Each leg of the drone needs a fitting that holds its top end under the body.

The datum is the point where the leg's axis meets the body's flat underside. The leg is an 18 mm tube, splayed outboard at 32 degrees from vertical. Along its axis, the tube's end is 12 mm from the datum, and a key hole facing sideways (fore or aft) is at 19 mm. Four M4 screws come down through the body, 15 mm inboard and outboard of the datum and 16 mm to either side. In a hard landing the skid, 331 mm down the leg, is pushed straight up with 1.1 kN, and the leg springs outward. Bent legs get changed at the depot, so the tube has to come out again. Mud and chemicals reach it. We build 800 a year.

The awkward point is the 32 degree angle between foot and leg, which I mill from solid 6061-T6. The foot is 42 × 41 × 6 mm with four M4 threads. A gusset joins it to a 26 mm collar, and the leg goes 36 mm into an 18.1 mm bore.

Landing bends the leg outboard: 1.1 kN at 150 mm from the mouth is 165 N m. At the mouth the tube then presses on the collar's outboard wall, so I put slit and ears on the inboard side and leave the loaded wall whole. Deeper in, it presses inboard, where the gusset backs the bore.

An M4 screw 6 mm from the mouth pinches the tube. A short slit would leave the collar too stiff to close, so it is sawn 31 mm down the bore and on into the gusset. A 50 mm saw centred 6 mm outside the ears would cut as far, but its usual 13 mm arbor would run at least 0.5 mm into them, its collars further. So I use a 63 mm saw, centred 14 mm outside the ears and 33 mm down the leg from the datum; that leaves room for arbor collars up to 27 mm across. An M3 key screw from the side stops the leg turning or dropping out. Both screws undo from outside for a new leg.

CAD program (OpenSCAD, mm):

```openscad
// Leg socket. The leg comes in along -z; the foot's face passes through the origin.

$fn = 96;
eps = 0.01;

CLEAR_4 = 4.5;  // clearance hole
LEAD_IN = 0.5;
EAR_T = 12;
CORNER_R = 3.5;
SLIT = 1.2;
SLIT_SAW = 63;
LEG_BORE = 18.1;
SPLAY = 32;
SOCKET_D = 26;
SOCKET_H = 48;
SOCKET_SHOULDER = 24;
SOCKET_SEAT = 12;
SOCKET_SCREW_Z = 42;
SOCKET_SLIT_Z = 1.5;
SOCKET_KEY_Z = 19;
SOCKET_EAR = 9;
SOCKET_SAW_OFF = 14;  // the slit is sawn from beside the ears, clear of arbor collars up to 27 mm across, and runs on into the gusset, so that the screw can close the collar
FOOT = [42, 41, 6];
FOOT_SCREW = [15, 16];

SOCKET_PINCH_X = -(SOCKET_D + SOCKET_EAR) / 2;
SOCKET_SAW = [-SOCKET_D / 2 - SOCKET_EAR - SOCKET_SAW_OFF, SOCKET_SLIT_Z + SLIT_SAW / 2];

r = SOCKET_D / 2;
length = FOOT[0];
width = FOOT[1];
thick = FOOT[2];

// A point of the foot's section, as [x, z].
function on_foot(u, w) = [u * cos(SPLAY) - w * sin(SPLAY), u * sin(SPLAY) + w * cos(SPLAY)];

module foot_face() {
    rotate([0, -SPLAY, 0]) children();
}

// A flat-bottomed bore with its lead-in, open at the top.
module seat(d, mouth, depth) {
    translate([0, 0, mouth])
        rotate_extrude()
            polygon([
                [0, -depth],
                [d / 2, -depth],
                [d / 2, -LEAD_IN],
                [d / 2 + LEAD_IN, 0],
                [d / 2 + LEAD_IN, eps],
                [0, eps]
            ]);
}

// A ring's outside with a pinch ear towards -x.
module collar_section(d, thick, ear) {
    reach = d / 2 + ear;
    offset(r = -CORNER_R) offset(delta = CORNER_R)
        union() {
            circle(d = d);
            translate([-reach, -thick / 2]) square([reach, thick]);
        }
}

// The gusset's lower edge is sunk into the foot.
module gusset() {
    rotate([90, 0, 0])
        linear_extrude(2 * r, center = true)
            polygon([
                on_foot(-length / 2, thick),
                on_foot(0, thick / 2),
                on_foot(length / 2, thick),
                [r, SOCKET_SHOULDER],
                [-r - SOCKET_EAR, SOCKET_SHOULDER]
            ]);
}

difference() {
    union() {
        foot_face()
            translate([-length / 2, -width / 2, 0]) cube(FOOT);
        gusset();
        translate([0, 0, SOCKET_SHOULDER])
            linear_extrude(SOCKET_H - SOCKET_SHOULDER)
                collar_section(SOCKET_D, EAR_T, SOCKET_EAR);
    }

    seat(LEG_BORE, SOCKET_H, SOCKET_H - SOCKET_SEAT);

    // Saw slit
    translate([SOCKET_SAW[0], 0, SOCKET_SAW[1]])
        rotate([90, 0, 0])
            cylinder(d = SLIT_SAW, h = SLIT, center = true, $fn = 240);

    // Pinch screw: clearance on one side of the slit, thread on the other
    translate([SOCKET_PINCH_X, 0, SOCKET_SCREW_Z]) {
        rotate([-90, 0, 0]) cylinder(d = CLEAR_4, h = EAR_T / 2 + eps);
        rotate([90, 0, 0]) cylinder(d = 4, h = EAR_T / 2 + eps);
    }

    // Key hole
    translate([0, 0, SOCKET_KEY_Z])
        rotate([-90, 0, 0]) cylinder(d = 3, h = r + eps);

    // Foot screws
    foot_face()
        for (x = [-1, 1], y = [-1, 1])
            translate([x * FOOT_SCREW[0], y * FOOT_SCREW[1], -eps])
                cylinder(r = 2, h = thick + 2 * eps);
}
```
